The pedestal of an outdoor gas barbecue hides a gas cylinder between a front and a rear post. One side is closed by a fixed panel, the other by a door. The same panel should do for both: 8,000 a year.

Measure from the cylinder's vertical axis, x to the side, y to front and rear, heights from the ground.

- Cylinder: 310 mm across.
- Posts: side faces at x = 43, spanning y = 204 to 246 at each end.
- Fixed side: flat on the posts, with 4.2 mm tapping screws at y = ±216. Heights are 198, 448 and 698 mm at y = -216, and 222, 472 and 722 mm at y = 216.
- Door side: 3 mm off the posts, turning on an 8 mm upright rod at x = 53, y = 232. Stiffening rims are welded inside top and bottom, as on the fixed side. On the door alone, a 1 mm upright strip is welded in from the flange's edge to the skin, and closes the free edge into a tube.
- Free height: 109 to 803 mm.
- Floor: a 170 mm wide channel under the cylinder, open to the ground on both sides.
- Leaked gas must escape, and fingers must be able to pull the door.

A single curved sheet covers the cylinder and stiffens itself against bending, so I use 1 mm DC01 steel, powder coated. Being open at the back, it still twists easily; on the door the rims and the upright strip prevent that. The skin is rolled to 292 mm radius and reaches x = 179, leaving 23 mm beside the cylinder at the door and 20 mm at the fixed side. It stands from 112 to 798 mm.

Each edge folds back through 127° into a flange that faces the post. The fold's outer radius is 7 mm and its centre is the door rod's axis, so the corner turns about itself. About 7 mm of flat separates roll from fold.

Leaked gas is heavier than air and sinks out through the floor, which must stay open: the lowest holes start 45 mm above the panel's bottom edge. Higher up, gas leaves through 690 holes of 6 mm at a 20 mm pitch: about 195 cm² a panel. That is 5.5 million holes a year, which is why the blank goes to a turret punch. The holes stop well short of the folds.

Two 90 × 25 mm finger slots sit near the top, at equal angles either side of the middle. The flanges carry 3.2 mm pilot holes for the fixed side's screws; on the door they stay empty.

CAD program (CadQuery, mm):

```python
"""Pedestal panel, drawn in the door's place. For the fixed side it is turned half round the cylinder's axis and moved 3 mm, onto the posts."""

from math import cos, degrees, radians, sin, tan
import cadquery as cq

SIDES = (1, -1)
PILOT = 3.2
VENT_D, VENT_PITCH = 6, 20
FOOT_Y = 225
POST_W = 86
POST_D = 42
LIP_Y = FOOT_Y - POST_D / 2
DOOR_Z, DOOR_TOP, DOOR_T, DOOR_GAP = 112, 798, 1, 3
DOOR_R, DOOR_CENTRE, DOOR_ARC, DOOR_EDGE_R = 292, -113, 53, 7
DOOR_COLUMNS, DOOR_ROWS, DOOR_FIRST_ROW = 23, 30, 160
PULL_L, PULL_H, PULL_Z, PULL_ANGLE = 90, 25, 772, 20  # finger slots near the top
FLANGE_SCREW_Y = 216
FLANGE_SCREW_Z = (210, 460, 710)
STAGGER = 12
DOOR_X = POST_W / 2 + DOOR_GAP
DOOR_APEX = DOOR_CENTRE + DOOR_R / cos(radians(DOOR_ARC))  # where the end tangents meet
DOOR_Y = (DOOR_APEX - DOOR_X) / tan(radians(DOOR_ARC))
FLANGE_EDGE_Y = LIP_Y + 4  # where the door's flanges end
BEND_Y = DOOR_Y - DOOR_EDGE_R / tan(radians(DOOR_ARC / 2))  # centre of the edge bends
BEND_MID = (180 + DOOR_ARC) / 2
FLANGE_SCREWS = [(-e * FLANGE_SCREW_Y, z + e * STAGGER) for e in SIDES for z in FLANGE_SCREW_Z]


def bend(r, angle, side):
    """A point on the bend at one edge of the door."""
    a = radians(angle)
    return (DOOR_X + DOOR_EDGE_R + r * cos(a), side * (BEND_Y + r * sin(a)))


def curve(r, angle):
    """A point on the door's large curve."""
    a = radians(angle)
    return (DOOR_CENTRE + r * cos(a), r * sin(a))


def around(tool, angle):
    """Turn a tool about the axis of the door's curve."""
    return tool.rotate((DOOR_CENTRE, 0, 0), (DOOR_CENTRE, 0, 1), angle)


step, pull = degrees(VENT_PITCH / DOOR_R), degrees((PULL_L - PULL_H) / DOOR_R)
inner_r, inner_edge_r = DOOR_R - DOOR_T, DOOR_EDGE_R - DOOR_T

# the bent sheet: along the outer face, then back along the inner face
door = (
    cq.Workplane("XY", origin=(0, 0, DOOR_Z))
    .moveTo(DOOR_X, -FLANGE_EDGE_Y)
    .lineTo(DOOR_X, -BEND_Y)
    .threePointArc(bend(DOOR_EDGE_R, BEND_MID, -1), bend(DOOR_EDGE_R, DOOR_ARC, -1))
    .lineTo(*curve(DOOR_R, -DOOR_ARC))
    .threePointArc(curve(DOOR_R, 0), curve(DOOR_R, DOOR_ARC))
    .lineTo(*bend(DOOR_EDGE_R, DOOR_ARC, 1))
    .threePointArc(bend(DOOR_EDGE_R, BEND_MID, 1), (DOOR_X, BEND_Y))
    .lineTo(DOOR_X, FLANGE_EDGE_Y)
    .lineTo(DOOR_X + DOOR_T, FLANGE_EDGE_Y)
    .lineTo(DOOR_X + DOOR_T, BEND_Y)
    .threePointArc(bend(inner_edge_r, BEND_MID, 1), bend(inner_edge_r, DOOR_ARC, 1))
    .lineTo(*curve(inner_r, DOOR_ARC))
    .threePointArc(curve(inner_r, 0), curve(inner_r, -DOOR_ARC))
    .lineTo(*bend(inner_edge_r, DOOR_ARC, -1))
    .threePointArc(bend(inner_edge_r, BEND_MID, -1), (DOOR_X + DOOR_T, -BEND_Y))
    .lineTo(DOOR_X + DOOR_T, -FLANGE_EDGE_Y)
    .close()
    .extrude(DOOR_TOP - DOOR_Z)
)

# flange screws
door = door.cut(
    cq.Workplane("YZ", origin=(DOOR_X - 6, 0, 0))
    .pushPoints(FLANGE_SCREWS)
    .circle(PILOT / 2)
    .extrude(12)
)

# finger slots: two round ends and the curved run between them
pull_end = (
    cq.Workplane("ZY", origin=(DOOR_CENTRE + DOOR_R + 3, 0, PULL_Z))
    .circle(PULL_H / 2)
    .extrude(6)
)
pull_run = (
    cq.Workplane("XZ", origin=(DOOR_CENTRE, 0, 0))
    .moveTo(DOOR_R, PULL_Z)
    .rect(6, PULL_H)
    .revolve(pull, (0, 0, 0), (0, 1, 0))
)
for angle in (PULL_ANGLE - pull / 2, -PULL_ANGLE - pull / 2):
    door = (
        door.cut(around(pull_end, angle))
        .cut(around(pull_end, angle + pull))
        .cut(around(pull_run, angle))
    )

# vents: one column, repeated around the curve and cut in one go
column = (
    cq.Workplane("YZ", origin=(DOOR_CENTRE + DOOR_R - 2, 0, 0))
    .pushPoints([(0, DOOR_FIRST_ROW + r * VENT_PITCH) for r in range(DOOR_ROWS)])
    .circle(VENT_D / 2)
    .extrude(4)
)
vents = [
    vent
    for c in range(DOOR_COLUMNS)
    for vent in around(column, (c - DOOR_COLUMNS // 2) * step).solids().vals()
]
door = door.cut(cq.Compound.makeCompound(vents), clean=False)

result = door
```
